A lamp in the nose of a small drone needs a see-through cover, dark when the lamp is off. Coordinates run from the aircraft's centre line (x to the left, y rearward, z up from the ground). The opening is a smooth closed curve through x, y = (17.2, −82.8), (20.2, −84), (25.5, −81), (29.2, −73.5), (29.4, −66.5), (28.4, −62.3), (26.2, −60.9), (23.4, −64.8), (21, −71), (18.6, −77.6). Around its inside runs a land 1.6 mm wide, in the plane through (19.7, −82.3, 61.9) square to (0.11, −0.23, 1). The curve holds at z 61.9; above it the opening's wall leans outward by 0.6°. From near (17.2, −82.8) round the front to just behind (29.2, −73.5) the curve lies outside the nose's skin, so the opening has no wall there, and the land is the cut edge of the nose's own wall, from the skin inward. The white LED is at x 21.5, y −71, on a board whose top is at z 58.3. The cover sees only handling and knocks in crashes. 100,000 a year.

Polycarbonate is clear, takes a smoke tint and stands knocks, and it moulds to a free shape at this number. The cover follows the opening's wall with a gap of about 0.2 mm, so it drops in without force. Round the front, where there is no wall, its crown runs down to the land as the nose's skin does, up to nearly 2 mm inside the curve. Nothing there stops it from sliding forward, so it is held back until the glue sets. Its front and outer edges sit on the sloping land, where it is glued.

Above the land I crown it like the nose around it; the middle stands about 3 mm over the land. The underside is hollowed to match, which leaves a wall of roughly 1 to 1.9 mm. That cools with less risk of sink marks than a solid lens 3 mm thick.

The sides stand upright, without draft, as they are only a few millimetres high.

The part in FreeCAD (millimetres):

```python
"""Left eye."""

import FreeCAD as App
import Part
from FreeCAD import Vector

NOSE_RIM = [(0, -86), (13, -85.4), (21.5, -82.8), (28.5, -77.2), (32.4, -68), (33.8, -55), (34, -42), (33.7, -25)]
SHOULDER = [(38, -35.6), (22, -27.2)]  # the slanted rear face of the shoulder, in plan
EYE = [(17.2, -82.8), (20.2, -84), (25.5, -81), (29.2, -73.5), (29.4, -66.5), (28.4, -62.3), (26.2, -60.9), (23.4, -64.8), (21, -71), (18.6, -77.6)]
EYE_SEAT, EYE_SEAT_UP = (19.7, -82.3, 61.9), (0.11, -0.23, 1)  # the land that the lens lies on
EYE_RINGS = [(-0.2, 52, 52), (0, 56, 58), (0.4, 59.9, 63.6), (1.6, 63.1, 67.5), (4, 65.3, 69.9), (7.5, 66.2, 71.2), (14, 66.3, 71.7)]  # inset, height at the tip, height at the shoulder
EYE_WALL = 1.4


def curved(points, z):
    """A wire at height z: a curve through the points, closed by a straight line."""
    points = [Vector(x, y, z(y)) for x, y in points]
    curve = Part.BSplineCurve()
    curve.interpolate(Points=points, Parameters=[float(k) for k in range(len(points))])
    return Part.Wire([curve.toShape(), Part.LineSegment(points[-1], points[0]).toShape()])


def nose_ring(rim, inset, z):
    """The nose's outline, drawn in by inset."""
    (_, tip), (_, end), wide = rim[0], rim[-1], max(x for x, _ in rim)
    half = [(x * (1 - inset / wide), end + (y - end) * (1 - inset / (end - tip))) for x, y in rim]
    return curved([*((-x, y) for x, y in half[:0:-1]), *half], z)


def nose(wall=0.0):
    """The crown of the eye lenses, less this wall."""
    tip, shoulder = NOSE_RIM[0][1], SHOULDER[0][1]
    rise = lambda low, high: lambda y: low - 0.75 * wall + (high - low) * (y - tip) / (shoulder - tip)
    rings = [nose_ring(NOSE_RIM, inset + wall, rise(low, high)) for inset, low, high in EYE_RINGS]
    return Part.makeLoft(rings, True, False, False, 8)


def eye_seat():
    """All that lies under the land of the left eye."""
    seat = Part.makeBox(120, 120, 40, Vector(-60, -60, -40))
    seat.Placement = App.Placement(Vector(*EYE_SEAT), App.Rotation(Vector(0, 0, 1), Vector(*EYE_SEAT_UP)))
    return seat


def eye_opening(gap=0.0):
    """The opening of the left eye down to its land, less this gap all round."""
    rings = []
    for z in (58, 74):
        points = [Vector(x, y, z) for x, y in EYE]
        outward = [(b - a).cross(Vector(0, 0, 1)).normalize() for a, b in zip(points[-1:] + points, points[1:] + points[:1])]
        curve = Part.BSplineCurve()
        curve.interpolate(Points=[p - n * gap for p, n in zip(points, outward)], PeriodicFlag=True)
        rings.append(Part.Wire([curve.toShape()]))
    return Part.makeLoft(rings, True, True).cut(eye_seat())


lens = nose().common(eye_opening(0.15))
lens = lens.cut(nose(EYE_WALL))

result = lens.removeSplitter()
Part.show(result)
```
